Two M3 screws hold each gearbox of a four-wheel classroom robot to an aluminium block, and their threaded ends stand 6.3 mm out of the block's inner face, where motor leads pass. They run in the block's own threads and are bought with a locking patch. We need 40,000 pieces a year that stop these screws from creeping round as the car vibrates, cover most of the bare thread, and go on and off by thumb. The screws are 17.5 mm apart, one above the other, 15.5 mm from the front end of the 22 mm long block; the deck is 7.25 mm above the upper screw, the floor 23.75 mm below the lower one, and 15 mm above the floor must stay free.

A soft grip on the thread does both jobs without a tool, so I mould the piece in TPU. Two sleeves, 6 mm across, have 2.8 mm bores that stretch over the 3 mm screws. The squeeze adds a light drag to the locking patch's hold against turning, and a chamfer at each mouth starts the screw.

The sleeves reach 4 mm from the block's face. They cover 4 of the 6.3 mm of thread and leave the last 2.3 mm bare.

A plate 1.5 mm thick and 26 mm high joins the sleeves, so both go on in one push and neither gets lost. It ends 4.25 mm beyond each screw's axis, which leaves 19.5 mm to the floor. A low lip stands over the front end of the block. The piece is the same above and below its middle, so it fits left and right drives. The mould parts at the face that lies on the block.

CAD program (CadQuery, mm):

```python
"""Nut plate. Soft and clear; its two sleeves are pushed over the ends of the bolts, which they shield and keep from creeping round.

x runs to the rear from the wheel's axle, so the block's front end lies at x = 4.5; y runs up or down from the axle's height.
z = 0 is the block's inner face, and the sleeves point to -z, away from the block.
"""

import cadquery as cq

DRAFT = 0.6
BOLT_X = 20
BOLT_PITCH = 17.5
BLOCK_MIDDLE = 15.5
BLOCK_W = 22
NUT_PLATE_T, NUT_PLATE_H, SLEEVE_D, SLEEVE_BORE, SLEEVE_L = 1.5, 26, 6, 2.8, 4  # its sleeves

front, half = BLOCK_MIDDLE - BLOCK_W / 2, NUT_PLATE_H / 2
bolts = [(BOLT_X, side * BOLT_PITCH / 2) for side in (-1, 1)]

outline = cq.Sketch().rect(BLOCK_W + 1.3, NUT_PLATE_H).vertices().fillet(0.8)
plate = (
    cq.Workplane("XY", origin=(front + (BLOCK_W - 1.3) / 2, 0, 0))
    .placeSketch(outline)
    .extrude(-NUT_PLATE_T, taper=DRAFT)
)

lip = (
    cq.Workplane("XY", origin=(front - 0.7, 0, 0))
    .rect(1.2, 2 * (half - 1))
    .extrude(1.5, taper=DRAFT)
)

sleeves = (
    cq.Workplane("XY", origin=(0, 0, -NUT_PLATE_T))
    .pushPoints(bolts)
    .circle(SLEEVE_D / 2)
    .extrude(-(SLEEVE_L - NUT_PLATE_T), taper=DRAFT)
)

bores = (
    cq.Workplane("XY")
    .pushPoints(bolts)
    .circle(SLEEVE_BORE / 2)
    .extrude(-SLEEVE_L, taper=0.5)
)

# Chamfers the mouths of the bores
lead_ins = (
    cq.Workplane("XY")
    .pushPoints(bolts)
    .circle(SLEEVE_BORE / 2 + 0.3)
    .extrude(-0.4, taper=45)
)

result = plate.union(lip).union(sleeves).cut(bores).cut(lead_ins)
```
